- Shroud round an underwater thruster's propeller; it also carries the motor and mounts the unit.
- Datum: z along the flow from the inlet plane, r from the axis.
- Propeller: 76 mm in diameter, hub 40, rear face at z = 28.5. Two screw heads stand 1.7 behind it at r = 9, and air leaves there.
- Motor carrier: four arms at right angles, 8 wide, ending at r = 44.5 between z = 1.5 and 11.5. Each takes a radial 2.9 mm tapping screw at z = 5.5. It must fit at any quarter turn.
- Bracket: flat face 50 from the axis, M3 screws on a 19 mm square centred at z = 25.5.
- A snap-on guard at each end: four catches midway between the arms, 8 wide, 1.2 thick, 12 long, with 0.7 barbs.
- 36 N of thrust, either way; 0.5 N m.
- Pool water. Eight a year.

Eight a year justify no mould, and the shape has undercuts all round, so it is sintered in PA12 powder, which needs no supports.

The throat is 77.4 mm across and leaves 0.7 mm at the blade tips. The inlet flares to 89 mm, and the outlet widens to 81 mm. A tail cone continues the hub 1 mm behind the propeller and closes to a point at z = 67. Four vanes, 2.5 thick, hold it. A recess of 32 mm in its front face clears the screw heads and lets the air spill out.

Four equal pockets take the motor's arms, which gives the quarter turns. The screws are countersunk from outside. The mounting pad has holes for four heat-set M3 inserts.

Notches in the outside take the barbs of the guards' catches. At the inlet the catches lie in channels that run 6 mm past their tips, so a blade can get under to free them.

The part in CadQuery (millimetres):

```python
"""Duct. Nozzle with tail cone, vanes and mounting pad; printed, as eight a year pay for no mould"""

import cadquery as cq

INSERT_D, INSERT_L = {3: 4, 5: 6.4, 6: 8}, {3: 5, 5: 7, 6: 10}
DUCT_R, DUCT_L, THROAT_R, OUTLET_R, TIP_Z = 48.5, 42, 38.7, 43.5, 67
DUCT_PAD, PAD_SQUARE, PAD_Z = 50, 19, 25.5
ARM_R, ARM_SEAT, ARM_SCREW_Z, ARM_SCREW_R = 44.5, 11.5, 5.5, 48.3
PROP_END = 28.5
TAB_W = 8
TAB_L = 12
NOTCH = (1, 2.3)
PRY_L = 6


def outline(points):
    """A closed outline; a third number rounds that corner."""
    corners = [p[:2] for p in points]
    sketch = cq.Sketch().polygon(corners + corners[:1])
    for p in (p for p in points if len(p) > 2):
        corner = cq.selectors.NearestToPointSelector((p[0], p[1], 0))
        sketch = sketch.vertices(corner).fillet(p[2]).reset()
    return sketch


def turned(points):
    """Revolves a section of (radius, z) about z."""
    return cq.Workplane("XZ").placeSketch(outline(points)).revolve(360, (0, 0, 0), (0, 1, 0))


def block(x0, x1, y0, y1, z0, z1):
    return cq.Workplane("XY").box(x1 - x0, y1 - y0, z1 - z0, centered=False).translate((x0, y0, z0))


def ogive(r, z0, z1, bulge):
    """A pointed cone, from its base at z0 to its tip at z1."""
    return (
        cq.Workplane("XZ")
        .moveTo(r, z0)
        .threePointArc((bulge, (z0 + z1) / 2), (0.8, z1))
        .lineTo(0, z1)
        .lineTo(0, z0)
        .close()
        .revolve(360, (0, 0, 0), (0, 1, 0))
    )


duct = turned([(44.5, 0, 2), (DUCT_R, 0, 2.5), (DUCT_R, 13, 6), (46, 18, 6), (OUTLET_R, 27, 10), (OUTLET_R, DUCT_L), (40.5, DUCT_L), (THROAT_R, 32, 30), (THROAT_R, 7, 12)])
pad = (
    cq.Workplane("YZ", origin=(DUCT_PAD, 0, 0))
    .placeSketch(outline([(-7, 1.5, 4), (7, 1.5, 4), (14, 12, 4), (14, 40, 4), (-14, 40, 4), (-14, 12, 4)]))
    .extrude(-8)
)
inlet = turned([(0, 0), (44.5, 0), (THROAT_R + 0.1, 7.2), (0, 7.2)])
hub = cq.Workplane("XY", origin=(0, 0, PROP_END + 1)).circle(19).extrude(36 - PROP_END - 1)
vanes = cq.Workplane("XY", origin=(0, 0, 37)).polarArray(29.5, 45, 360, 4).box(24, 2.5, 7)
# room for the propeller's screws; air from the rotor spills out under its rim
recess = cq.Workplane("XY", origin=(0, 0, PROP_END)).circle(16).extrude(4)

part = (
    duct.union(pad)
    .cut(inlet)
    .union(ogive(19, 36, TIP_Z, 13.8))
    .union(hub)
    .union(vanes)
    .cut(recess)
)

arm_cuts = [
    block(36, ARM_R + 0.1, -4.2, 4.2, -1, ARM_SEAT),
    cq.Workplane("YZ", origin=(ARM_R - 1, 0, ARM_SCREW_Z)).circle(3.1 / 2).extrude(8),
    # countersink
    cq.Workplane("XY", origin=(ARM_SCREW_R, 0, ARM_SCREW_Z))
    .polyline([(-5.5 / 2, 0), (0, 5.5 / 2), (3, 5.5 / 2), (3, 0)])
    .close()
    .revolve(360, (0, 0, 0), (1, 0, 0)),
]
# channel and notches for the guards' catches, long enough to get a blade under them
half = TAB_W / 2 + 0.3
catch_cuts = [
    block(DUCT_R - 1.6, 50, -half, half, -1, TAB_L + PRY_L),
    block(DUCT_R - 1.6 - NOTCH[0], 50, -half, half, TAB_L - NOTCH[1], TAB_L + PRY_L),
    block(OUTLET_R - NOTCH[0], 50, -half, half, DUCT_L - TAB_L - 0.5, DUCT_L - TAB_L + NOTCH[1]),
]
for angle in range(0, 360, 90):
    for tool in arm_cuts:
        part = part.cut(tool.rotate((0, 0, 0), (0, 0, 1), angle))
    for tool in catch_cuts:
        part = part.cut(tool.rotate((0, 0, 0), (0, 0, 1), angle + 45))

# M3 on a 19 mm square
inserts = (
    cq.Workplane("YZ", origin=(DUCT_PAD, 0, PAD_Z))
    .rarray(PAD_SQUARE, PAD_SQUARE, 2, 2)
    .circle(INSERT_D[3] / 2)
    .extrude(-(INSERT_L[3] + 1.5))
)

result = part.cut(inserts)
```
